Job: hold the outer end of a hinge pin in the side of a clamshell bucket's frame.

Measure y outward from the frame's middle. The side is two plates welded together, from y = 239 to 247 and from there to 253, rounded off about the pin axis at 66 and 62 mm radius. The hole in them will be cut to suit you. A bronze thrust flange, 72 mm across, turns with its face at y = 236 and needs 1 mm of play. The pin is 49.92 mm in diameter, and its 70 mm head seats at y = 265. Under the head the pin has a relief 2.5 mm wide. The head must not turn. It has an 8.5 mm notch for an 8 × 24 mm hardened dowel, 33 mm from the axis.

The pin presses with up to 57 kN, away from the frame's middle. Every hinge must line up with its partner after the frame is welded. 240 a year.

The two faces set the length: from y = 237, which leaves the flange its 1 mm, to y = 265 under the pin's head, so 28 mm. That stands proud of the plates on both sides, and both faces can be cut true once the welding has pulled the frame about.

I turn it from S355 hollow bar, which welds readily to the plates. The 50 mm bore is finished in line with its partner after welding. Turned to its finished sizes, the boss would have no metal for these cuts and couldn't be trued. So the blank is 32 mm long with a 46 mm bore, which gives 2 mm to cut on each face and on the bore's wall. It is welded in with its faces at y = 235 and 267. The program's result is this blank; the program also draws the finished boss, for the cuts in the frame. They take the blank's chamfers off, so the edges are chamfered anew. The dowel hole is drilled last, from the finished bore. Between the inner chamfer and the pin's relief, over 28 − 1 − 2.5 = 24.5 mm, the pin bears 57,000/(50 × 24.5) = 47 MPa.

The outside is 96 mm. This leaves 23 mm of wall round the pin and 14 to 18 mm of plate outside the boss. The dowel hole comes within 4 mm of the bore, so it goes on the side facing the frame's middle, where the pin doesn't press. It runs right through, so the reamer can too.

CAD program (CadQuery, mm):

```python
"""Outer boss: as finished in the frame, and the blank to turn for it. Z runs outward along the pin's axis, with z = 0 at y = 237; +X points to the frame's middle."""

import cadquery as cq

PIN_BORE = 50
LEAD = 1  # lead-in chamfer
BOSS_D = 96
OUTER_BOSS_L = 28
TO_CUT = 2  # on each face and on the bore's wall, after welding

# as turned, before welding; its dowel hole comes last
blank = (
    cq.Workplane("XY", origin=(0, 0, -TO_CUT))
    .circle(BOSS_D / 2)
    .circle(PIN_BORE / 2 - TO_CUT)
    .extrude(OUTER_BOSS_L + 2 * TO_CUT)
    .faces("<Z or >Z")
    .edges()
    .chamfer(LEAD)
)

result = blank
```
